- Top fitting of an antenna post on a rescue robot: joins a tube to an antenna jack.
- Tube: 16 mm outside, 14 mm inside, aluminium, coming from below. A 2.5 mm coaxial lead runs up through it.
- Jack: M10 x 1 thread, 10 mm long, with a shoulder 12 mm across that seats on top.
- Jack and antenna weigh 42 g. At 50 g they push sideways with 21 N, which makes 1.7 Nm at the fitting's lower end.
- Rain, snow, and knocks against door frames.
- Required: 6 a year.

The fitting is round and needs only two bores, so it is turned from 6061-T6 bar in two set-ups and anodised black.

The lower bore is 16.1 mm and 20 mm deep. That leaves 0.05 mm all round the tube for adhesive, over some 1,000 mm² of bond, plenty for 21 N and 1.7 Nm. The outside is 22 mm, so the wall round the tube is nearly 3 mm.

The top 14 mm are threaded M10 x 1 right through. The jack's 10 mm thread fits fully, and the lead passes straight up into it. The bore's step stops the tube at its depth. Chamfers of 2 mm above and 1 mm below help the post slide off what it hits.

CAD program (OpenSCAD, mm):

```openscad
// Antenna head.

$fn = 96;

LEAD_IN = 0.5;
SOCKET_D = 22;
TUBE_D = 16;
TUBE_SEAT = 20;
GLUE_PLAY = 0.1;
HEAD_H = 34;
JACK_THREAD = 10;

TUBE_SEAT_R = (TUBE_D + GLUE_PLAY) / 2;
HEAD_PROFILE = [
    [TUBE_SEAT_R, LEAD_IN],
    [TUBE_SEAT_R + LEAD_IN, 0],
    [SOCKET_D / 2 - 1, 0],
    [SOCKET_D / 2, 1],
    [SOCKET_D / 2, HEAD_H - 2],
    [SOCKET_D / 2 - 2, HEAD_H],
    [JACK_THREAD / 2, HEAD_H],
    [JACK_THREAD / 2, TUBE_SEAT],
    [TUBE_SEAT_R, TUBE_SEAT]
];

rotate_extrude()
    polygon(HEAD_PROFILE);
```
